Small forks join spring links to a robot's rods, and each eye needs a bearing. The numbers run from the fork's inner face.

The eye is 6 mm across in 3 mm aluminium sheet. A stainless pin, 3 mm thick, passes through it. Inward of the face, the rod's round end begins 2.6 mm away. It is aluminium too, and must neither rub on the fork nor let it wander sideways.

A link pulls with up to 228 N, shared by two eyes, and normally with 152 N. The fork swings up to 40° either way at every stroke of the robot. Nobody will oil it. The pin is pulled out and refitted when a joint is serviced. Dry hall, 5 to 40 °C. There are 24 on each robot, 4,800 a year.

Unoiled swinging on a steel pin suits acetal. The bush is turned, reamed and parted from rod in one set-up, so 4,800 a year need no mould.

The body is 6.05 mm across, a light press in the 6 mm eye, and 3 mm long like the sheet. The end is chamfered to start it straight.

An 8 mm flange, 2.4 mm thick, fills the space between fork and rod with 0.2 mm to spare. It keeps the two aluminium parts apart and centres the fork. Trapped there, it also keeps the bush from working out.

The bore is 3.15 mm. Pressing closes it slightly, and the pin still slips in by hand. Flange and body together bear on 5.4 mm of pin, so 114 N gives 114/(3 × 5.4) = 7 MPa at most.

The part in build123d (millimetres):

```python
"""Pivot bush."""

from math import acos, sin, tan
from build123d import *

BUSH_D, BUSH_TIGHT, BUSH_BORE, BUSH_FLANGE_D, BUSH_FLANGE, BUSH_L = 6, 0.05, 3.15, 8, 2.4, 3  # its flange is captive between the fork and the rod's round end


def outline(corners, plane=Plane.XY):
    """A sketch through corners (x, y), or (x, y, radius) where a corner is rounded."""
    spots = [Vector(c[0], c[1]) for c in corners]
    with BuildSketch(plane) as sketch:
        with BuildLine():
            ends = []
            for i, (corner, spot) in enumerate(zip(corners, spots)):
                if len(corner) == 2:
                    ends.append((spot, spot))
                    continue
                back, on = (spots[i - 1] - spot).normalized(), (spots[(i + 1) % len(spots)] - spot).normalized()
                half, radius = acos(back.dot(on)) / 2, corner[2]
                ends.append((spot + back * (radius / tan(half)), spot + on * (radius / tan(half))))
                ThreePointArc(ends[-1][0], spot + (back + on).normalized() * (radius / sin(half) - radius), ends[-1][1])
            for (_, a), (b, _) in zip(ends, ends[1:] + ends[:1]):
                if (a - b).length > 1e-6:
                    Line(a, b)
        make_face()
    return sketch.sketch


def spin(corners, mode=Mode.ADD):
    """Revolves a half section (radius, z) about the z axis."""
    revolve(outline(corners, Plane.XZ), Axis.Z, mode=mode)


def bush_section():
    r, bore = (BUSH_D + BUSH_TIGHT) / 2, BUSH_BORE / 2
    return [(bore, BUSH_L), (r - 0.3, BUSH_L), (r, BUSH_L - 0.4), (r, 0), (BUSH_FLANGE_D / 2, 0), (BUSH_FLANGE_D / 2, -BUSH_FLANGE), (bore, -BUSH_FLANGE)]


with BuildPart() as bush:
    spin(bush_section())

result = bush.part
```
